- Holds a roller bearing on the end of a fixed pin, where a robot's balancing cylinder swings.
- Datum: outer end of the bearing's inner ring.
- The inner ring is 50 mm inside and about 65 mm outside. It must be clamped, and the outer ring must stay free to turn.
- The pin's end lies 0.3 mm below the datum and has four M8 threads, 18 mm deep, on a 30 mm circle.
- A circlip 2.5 mm thick lies on the outer ring; its ears reach in to 67 mm diameter.
- The bearing sits in an 80 mm bore that goes on for 12 mm above the datum. The cap should stay inside it and keep coarse dirt out.
- The cylinder swings to and fro. 800 caps a year are needed.

Everything here is round about one axis, so the cap is turned from C45, drilled and blackened.

- A 60 mm spigot presses on the inner ring alone. It passes inside the circlip's ears at 67 mm.
- The spigot is 3.5 mm high, so the wider disc above it clears the 2.5 mm circlip by 1 mm.
- The disc is 76 mm across. It covers the circlip and leaves a gap of 2 mm to the moving bore, too narrow for coarse dirt.
- In all the cap is 11 mm thick and ends 1 mm inside the bore; only the screw heads stand out.
- Because the pin is 0.3 mm short, the four M8 screws load the ring and not the pin's end. At 25 kN each they press on it with about 100,000 / 770 = 130 MPa.

The model, in build123d:

```python
"""Pivot cap."""

import math
from collections import namedtuple
from build123d import *

STOCK = 3
CLEARANCE = {3: 3.4, 4: 4.5, 5: 5.5, 6: 6.6, 8: 9, 10: 11, 12: 13.5, 14: 15.5, 16: 17.5, 24: 25}
PITCH = {3: 0.5, 4: 0.7, 5: 0.8, 6: 1, 8: 1.25, 10: 1.5, 12: 1.75, 14: 2, 16: 2, 18: 2.5, 20: 2.5, 24: 3}
TAP_DRILL = {3: 2.5, 4: 3.3, 5: 4.2, 6: 5, 8: 6.8, 10: 8.5, 12: 10.2, 14: 12, 16: 14, 18: 15.5, 20: 17.5, 24: 21}
Bolts = namedtuple("Bolts", "count size circle length")
ADD, CUT = Mode.ADD, Mode.SUBTRACT


def polar(radius, angle):
    return radius * math.cos(math.radians(angle)), radius * math.sin(math.radians(angle))


def circle_of(bolts):
    return [polar(bolts.circle / 2, (k + 0.5) * 360 / bolts.count) for k in range(bolts.count)]


def revolved(profile):
    """A solid of revolution about z, from (diameter, z) corners; a third number rounds that corner."""
    with BuildPart() as solid:
        with BuildSketch(Plane.XZ) as half:
            Polygon(*[(c[0] / 2, c[1]) for c in profile], align=None)
            for d, z, radius in (c for c in profile if len(c) == 3):
                fillet(half.vertices().sort_by_distance((d / 2, z))[0], radius)
        revolve(axis=Axis.Z)
    return solid.part


def turned(profile, plane=Plane.XY, mode=ADD):
    add(plane.location * revolved(profile), mode=mode)


Seat = namedtuple("Seat", "plane d rise cored lead bored", defaults=(0, 0, False))  # a round face or bore: its height, the cast hole in it, its lead-in; bored to IT6
Groove = namedtuple("Groove", "plane d width")  # in a bore, from the plane outward
Pad = namedtuple("Pad", "plane length width rise")  # a flat with round ends
Flank = namedtuple("Flank", "plane length rise")  # an upright face along the plane's x, with the stock on its +y side
Holes = namedtuple("Holes", "plane spots d depth kind pitch", defaults=("drill", None))  # drill, tap, ream or spot (face); depth at the full size; pitch if fine


def drilling(holes):
    """The drill's size and its depth at full diameter."""
    if holes.kind == "tap":
        return holes.d - holes.pitch if holes.pitch else TAP_DRILL[holes.d], holes.depth + 3 * (holes.pitch or PITCH[holes.d])
    return (holes.d - (0.5 if holes.d > 13 else 0.2), holes.depth + 2) if holes.kind == "ream" else (holes.d, holes.depth)


def machine(features):
    """Cuts faces, seats and holes from the part in hand."""
    faces, taps, drills = [], [], []
    for f in features:
        if isinstance(f, Seat):
            mouth = [(f.d, f.rise - f.lead), (f.d + 2 * f.lead, f.rise)] if f.lead else [(f.d, f.rise)]
            faces.append(f.plane.location * revolved([(0, 0), (f.d, 0), *mouth, (0, f.rise)]))
        elif isinstance(f, Groove):
            faces.append(Solid.make_cylinder(f.d / 2, f.width, f.plane))
        elif isinstance(f, Flank):
            faces.append(f.plane.location * Pos(-f.length / 2, 0) * Solid.make_box(f.length, STOCK + 1, f.rise))
        elif isinstance(f, Pad):
            with BuildSketch(f.plane) as flat:
                SlotOverall(f.length, f.width)
            faces.append(extrude(flat.sketch, amount=f.rise, dir=f.plane.z_dir, mode=Mode.PRIVATE))
        else:
            d, depth = drilling(f)
            step = [(f.d, -f.depth), (d, -f.depth)] if d < f.d else []
            hole = revolved([(0, 1), (f.d, 1), *step, (d, -depth), (0, -depth - 0.3 * d * (f.kind != "spot"))])
            (taps if f.kind == "tap" else drills).extend(f.plane.location * Pos(*spot) * hole for spot in f.spots)
    for cutters in (faces, taps, drills):
        if cutters:
            add(cutters, mode=CUT)


PIVOT_SHOULDER = 60
CAP = 76
CAP_HEIGHT = 11
CAP_STEP = 3.5
CAP_SCREWS = Bolts(4, 8, 30, 25)
CAP_CUTS = [Holes(Plane.XY.offset(CAP_HEIGHT), circle_of(CAP_SCREWS), CLEARANCE[CAP_SCREWS.size], CAP_HEIGHT + 1)]

with BuildPart() as cap:
    turned([(0, 0), (PIVOT_SHOULDER, 0), (PIVOT_SHOULDER, CAP_STEP), (CAP, CAP_STEP), (CAP, CAP_HEIGHT - 1), (CAP - 2, CAP_HEIGHT), (0, CAP_HEIGHT)])
    machine(CAP_CUTS)

result = cap.part
```
